300 robots a year each need one upright plate that ties floor, bulkhead and castor deck together at the left rear and also holds a guide for the rising top. Its datum is the corner of bulkhead and floor plate, with u rearward and v up. The floor plate, 5 thick, has slots of 30.2 x 8.2 for this plate's tabs at u 42 and 217. Deck tabs, 30 long and 10 thick, enter at u 27 and 92, from v 81. A bearing pad, 76 x 10, passes at u 136 on the floor. The guide block's back is 70 wide, from v 145 to 230 and centred on u 182, with M8 screws at u 157 and 207, v 160 and 215. Through the guide, the top can push sideways with 1 kN at v 318. A 5 mm gusset will stand on the deck's top, v 91, behind the guide at u 193 to 198. A hoist shackle with a 14 mm pin takes up to 1 kN at u 235, v 115.

I make wall and guide tower in one piece, laser cut from 8 mm S355, so that no joint lies between the guide and the floor. The wall is 252 mm long and 95 high. The tower is 80 wide, 5 mm more than the block on each side, and reaches v 230. Its front edge slopes out by 30 mm toward the wall.

Sideways the plate is thin. Alone, the tower would see 1,000 x 173 / (80 x 8² / 6) = 203 MPa at the guide block's lower edge and would bend visibly. That is why the gusset behind it must carry the side load, and I leave the tower's back plain for its weld.

The block's four M8 threads are tapped straight into the plate and have one diameter of engagement. Two windows, 46 mm high, open the wall. Tabs below and notches above locate floor and deck, and the hoist eye is part of the outline.

The model, in FreeCAD:

```python
"""Guide cheek: the left rear upright plate, which rises to carry a guide block.

Its x is the brief's u + 203 and its y is v + 25; z runs from the guide block's side to the gusset's.
"""

import math
import FreeCAD as App
import Part
from FreeCAD import Vector


def cos(angle):
    return math.cos(math.radians(angle))


def grid(xs, ys):
    return [(x, y) for x in xs for y in ys]


SIDES = (-1, 1)  # left, right; also front, rear
WELD_GAP = 0.1
TAB_L, TAB_H = 30, 4  # tabs and slots locate the plates of the tub for welding
CONE_PITCH = 540  # the bearing pad's place follows from it
TUB_LOW = 20
BASE_T = 5
FLOOR = TUB_LOW + BASE_T
BULKHEAD_T = 5
BULKHEAD_X = (-105, 198)
FRAME_TOP = 120
CHEEK_T = 8
CHEEK_END = 455
CHEEK_WINDOW_Z, CHEEK_WINDOW_H, CHEEK_WINDOW_R = 68, 46, 12
REAR_CHEEK_WINDOWS = ((216, 288), (390, 436))
CHEEK_TABS, CHEEK_NOTCHES = ((-420, -135), (245, 420)), ((-320, -190), (230, 295))  # front, rear: tabs in the base, notches for the decks
LUG_X, LUG_Z, LUG_R, LUG_HOLE = (-410, 438), 140, 17, 16  # x: front, rear; this plate has the rear lug, for a hoist's shackle
DECK_Z = 106
LEVER_L = 72
LEVER_DOWN = 17
SHAFT_X = [way * CONE_PITCH / 2 + LEVER_L * cos(LEVER_DOWN) for way in SIDES]
BLOCK_W = 76
BLOCK_PAD_T = 10
BLOCK_FOOT = FLOOR + BLOCK_PAD_T
GUIDE_X = 385
GUIDE_BLOCK = (70, 45, 85)
GUIDE_BLOCK_Z = 170
GUIDE_SCREWS = grid((-25, 25), (15, 70))
GUIDE_TOP = GUIDE_BLOCK_Z + GUIDE_BLOCK[2]
TOWER_W = GUIDE_BLOCK[0] + 10


def moved(points, by):
    return [(x + by[0], y + by[1]) for x, y in points]


def holes(d, places):
    return [Part.makeCylinder(d / 2, CHEEK_T, Vector(x, y, 0)) for x, y in places]


def window(size, at, r):
    w, h = size
    box = Part.makeBox(w, h, CHEEK_T, Vector(at[0] - w / 2, at[1] - h / 2, 0))
    corners = [e for e in box.Edges if e.BoundBox.ZLength > CHEEK_T / 2]
    return box.makeFillet(r, corners)


def span(x0, x1, y0, y1):
    return Part.makeBox(x1 - x0, y1 - y0, CHEEK_T, Vector(x0, y0, 0))


def tabs_and_notches(plate, tabs, notches):
    """An upright plate stands in the base by its tabs, and carries the decks' tabs in its notches."""
    plate = plate.fuse([span(x - TAB_L / 2, x + TAB_L / 2, FLOOR - TAB_H, FLOOR) for x in tabs])
    return plate.cut([span(x - TAB_L / 2 - WELD_GAP, x + TAB_L / 2 + WELD_GAP, DECK_Z, FRAME_TOP) for x in notches])


def cheek_windows(plate, windows):
    return plate.cut([
        window((x1 - x0, CHEEK_WINDOW_H), ((x0 + x1) / 2, CHEEK_WINDOW_Z), CHEEK_WINDOW_R)
        for x0, x1 in windows
    ])


def lifting_lug(plate, x):
    left, right = Vector(x - LUG_R, LUG_Z, 0), Vector(x + LUG_R, LUG_Z, 0)
    foot_left, foot_right = Vector(x - LUG_R, FRAME_TOP, 0), Vector(x + LUG_R, FRAME_TOP, 0)
    outline = Part.Wire([
        Part.makeLine(foot_left, foot_right),
        Part.makeLine(foot_right, right),
        Part.Arc(right, Vector(x, LUG_Z + LUG_R, 0), left).toShape(),
        Part.makeLine(left, foot_left),
    ])
    lug = Part.Face(outline).extrude(Vector(0, 0, CHEEK_T))
    return plate.fuse(lug).cut(holes(LUG_HOLE, [(x, LUG_Z)]))


def pad_notch(plate, x):
    return plate.cut(span(x - BLOCK_W / 2 - WELD_GAP, x + BLOCK_W / 2 + WELD_GAP, FLOOR, BLOCK_FOOT + WELD_GAP))


def rear_cheek():
    plate = span(BULKHEAD_X[1] + BULKHEAD_T, CHEEK_END, FLOOR, FRAME_TOP)
    plate = cheek_windows(plate, REAR_CHEEK_WINDOWS)
    plate = tabs_and_notches(plate, CHEEK_TABS[1], CHEEK_NOTCHES[1])
    plate = pad_notch(plate, SHAFT_X[1])
    return lifting_lug(plate, LUG_X[1])


front, rear = GUIDE_X - TOWER_W / 2, GUIDE_X + TOWER_W / 2
points = [(front - 30, FRAME_TOP), (rear, FRAME_TOP), (rear, GUIDE_TOP), (front, GUIDE_TOP), (front, GUIDE_BLOCK_Z)]
outline = Part.makePolygon([Vector(x, y, 0) for x, y in points + points[:1]])
tower = Part.Face(outline).extrude(Vector(0, 0, CHEEK_T))

cheek = rear_cheek().fuse(tower)
cheek = cheek.cut(holes(8, moved(GUIDE_SCREWS, (GUIDE_X, GUIDE_BLOCK_Z))))

result = cheek.removeSplitter()
Part.show(result)
```
